The dust band of a slotted cylinder must be held down at each end, and the holder also carries a snap-on plastic cover. Lengths are from the barrel's end, heights from its top face.

- The band is 16 mm wide, flush with the top face, and forked by a 3.4 mm slot. It lies over a barrel slot 5 mm wide.
- One M3 flanged screw, 6.9 mm over the flange, goes in 11.3 mm from the end and may stand 0.8 mm to either side of that. It can pull with an estimated 2,000 N.
- The cover grips two edges, 16 mm apart over their tips, between 5.6 and 11.6 mm. Their underside is 1.56 mm high and they are 1 mm thick. The cover's side walls bow outward as it snaps on.
- Room inside the cover is from 1.7 to 15.6 mm.
- Indoor use. 6,000 are needed a year.

A flat plate with two raised ears does both jobs, so it is stamped from 1 mm DC01 in a progressive die and zinc-plated.

The plate is 7 mm wide and 13.5 mm long. Across the 5 mm slot it bears 1 mm on each side, where the band lies on solid metal; a plate no wider than the slot would only press the band into it. The screw hole is a slot, 3.4 mm wide and 5 mm long, which takes the 0.8 mm shift either way.

The ears are lifted by two 35 degree bends of 0.8 mm inner radius, which leaves 1.56 mm beneath them for the cover's ledges. They are only 6 mm long, so the cover's walls are free to bow on both sides of them. A 2 mm pilot hole, 4.5 mm from the barrel's end, locates the strip in the die.

The part in build123d (millimetres):

```python
"""Outer band clamp. A plate on the band's end, with two raised tabs for the clamp cover to snap under. They are short, so that its walls can bow over them."""

import math
from build123d import *

TAKE_UP = 0.8  # the screw may stand so far to either side of its middle place
CLAMP_SCREW_AT = 11.3
CLAMP_HOLE_D = 3.4
PLATE_T, PLATE_FROM, PLATE_LENGTH, PLATE_W, PLATE_FLAT = 1, 1.9, 13.5, 7, 3.7
PLATE_PILOT_D, PLATE_PILOT_AT = 2, 4.5
TAB_FROM = 5.6
TAB_LENGTH = 6
TAB_SPAN = 16
PLATE_BEND, PLATE_BEND_R, PLATE_SLOPE = 35, 0.8, 1.9


def joggle():
    """The outer clamp's underside from its flat middle to a raised tab: where each bend starts and ends, as (y, z)."""
    c, s = math.cos(math.radians(PLATE_BEND)), math.sin(math.radians(PLATE_BEND))
    a = Vector(PLATE_FLAT, 0)
    b = a + Vector(s, 1 - c) * (PLATE_BEND_R + PLATE_T)
    d = b + Vector(c, s) * PLATE_SLOPE
    return a, b, d, d + Vector(s, 1 - c) * PLATE_BEND_R


a, b, c, d = joggle()
tip, up = Vector(TAB_SPAN / 2, d.Y), Vector(0, PLATE_T)
across = up.rotate(Axis.Z, PLATE_BEND)
with BuildPart() as plate:
    with BuildSketch(Plane.YZ.offset(TAB_FROM)):
        with BuildLine():
            Polyline(a + up, up, (0, 0), a)
            RadiusArc(a, b, -PLATE_BEND_R - PLATE_T)
            Line(b, c)
            RadiusArc(c, d, PLATE_BEND_R)
            Polyline(d, tip, tip + up, d + up)
            RadiusArc(d + up, c + across, -PLATE_BEND_R - PLATE_T)
            Line(c + across, b + across)
            RadiusArc(b + across, a + up, PLATE_BEND_R)
        make_face()
        mirror(about=Plane.YZ)
    extrude(amount=TAB_LENGTH)
    with Locations((PLATE_FROM, 0, 0)):
        Box(PLATE_LENGTH, PLATE_W, PLATE_T, align=(Align.MIN, Align.CENTER, Align.MIN))
    with BuildSketch():
        with Locations((CLAMP_SCREW_AT, 0)):  # a slot, since the screw's place varies along the barrel
            SlotCenterToCenter(2 * TAKE_UP, CLAMP_HOLE_D)
        with Locations((PLATE_PILOT_AT, 0)):
            Circle(PLATE_PILOT_D / 2)
    extrude(amount=PLATE_T, mode=Mode.SUBTRACT)

result = plate.part
```
